Two small drives in a vending robot, one for a sliding fork and one for a hatch, use the same gear on the motor shaft. Please design it.

The steel racks have module 1, 20° teeth and are 8 mm thick. Their pitch line runs 9 mm from the shaft's axis. At the hatch two racks mesh on opposite sides of the gear.

The motor shaft is 6 mm in diameter, with a flat 2.5 mm from its centre, and stands 12.5 mm out of the gearbox. The racks' near faces lie 5 mm from the gearbox at the fork and 6 mm at the hatch. There is no access for a tool beside the gear once it is in place.

The tooth force reaches 40 N at the fork when its motor peaks; speed is at most 64 rpm, a few strokes per sale. It works close to drinks, so we want no grease. Yearly need: 800.

Running dry against steel points to acetal. A pitch radius of 9 mm at module 1 means 18 teeth and an outside diameter of 20 mm.

The gear is 7.5 mm wide, half a millimetre less than the rack, so it stays within the rack's faces. Pressed on until it is level with the rack's near face, it has the shaft through its full width at the fork and through 6.5 mm at the hatch. At 40 N the tooth root sees about 40 / (7.5 x 1 x 0.31) = 17 MPa, which acetal carries at this slow, occasional duty. The teeth are thinned by 0.1 mm for play.

With no room for a set screw, the bore is D-shaped and pressed on the shaft. It is 0.04 mm tight on the radius and on the flat; the flat takes the torque. The program draws the round part as 26 short flats, whose middles are 0.054 mm tight; the broach is to be round there, with a radius of 2.96 mm.

Pressed on cold, the gear would need about 22 MPa x 140 mm² x 0.2 = 600 N, too much to put through the bearings of so small a gearbox. So it is warmed to 120 °C first, which opens the bore by about 0.065 mm of the 0.08 mm on the diameter.

Blanks are turned from rod, broached for the bore and hobbed. A moulded gear would need its own accurate tool for only 800 pieces.

The part in CadQuery (millimetres):

```python
"""Rack pinion."""

import math
import cadquery as cq

PINION_TEETH = 18
BACKLASH = 0.1
SMALL_MODULE = 1
RACK = (10, 8)
SMALL_MOTOR = dict(box=(46, 32, 25), nose=15, can=(24, 46), shaft=(6, 12.5), flat=2.5, screw=3, holes=[(x, y) for x in (-9, 24) for y in (-9, 9)])


def sin(angle):
    return math.sin(math.radians(angle))


def cos(angle):
    return math.cos(math.radians(angle))


def tan(angle):
    return math.tan(math.radians(angle))


def steps(first, last, count):
    return [first + (last - first) * k / count for k in range(count + 1)]


def gear_outline(module, teeth):
    """Involute teeth of 20 degrees, one of them on +x, with the root fillet that a hob leaves."""
    pitch = module * teeth / 2
    base, tip, root = pitch * cos(20), pitch + module, pitch - 1.25 * module

    def half_angle(r):
        roll = math.sqrt(max((r / base) ** 2 - 1, 0))
        return 90 / teeth - math.degrees(BACKLASH / 2 / pitch + roll - math.atan(roll) - tan(20)) - 20

    flank = [(root, half_angle(root) + math.degrees(0.2 * module / root))] + [(r, half_angle(r)) for r in steps(root + 0.35 * module, tip, 4)]
    outline = cq.Workplane("XY")
    for k in range(teeth):
        def at(r, a, middle=k * 360 / teeth):
            return (r * cos(middle + a), r * sin(middle + a))
        outline = (
            outline.spline([at(r, -a) for r, a in flank])
            .threePointArc(at(tip, 0), at(*flank[-1]))
            .spline([at(r, a) for r, a in flank[::-1]])
            .lineTo(*at(root, 360 / teeth - flank[0][1]))
        )
    return outline.close()


SMALL_PINION_WIDTH = RACK[1] - 0.5


def d_bore():
    """Corners of the hole that is pressed on a small motor's flatted shaft."""
    r, flat = SMALL_MOTOR["shaft"][0] / 2 - 0.04, SMALL_MOTOR["flat"] - 0.04
    first = math.degrees(math.acos(flat / r))
    return [(r * cos(a), r * sin(a)) for a in steps(first, 360 - first, 26)]


def make_rack_pinion():
    bore = cq.Workplane("XY").polyline(d_bore()).close().extrude(SMALL_PINION_WIDTH)
    return gear_outline(SMALL_MODULE, PINION_TEETH).extrude(SMALL_PINION_WIDTH).cut(bore)


result = make_rack_pinion()
```
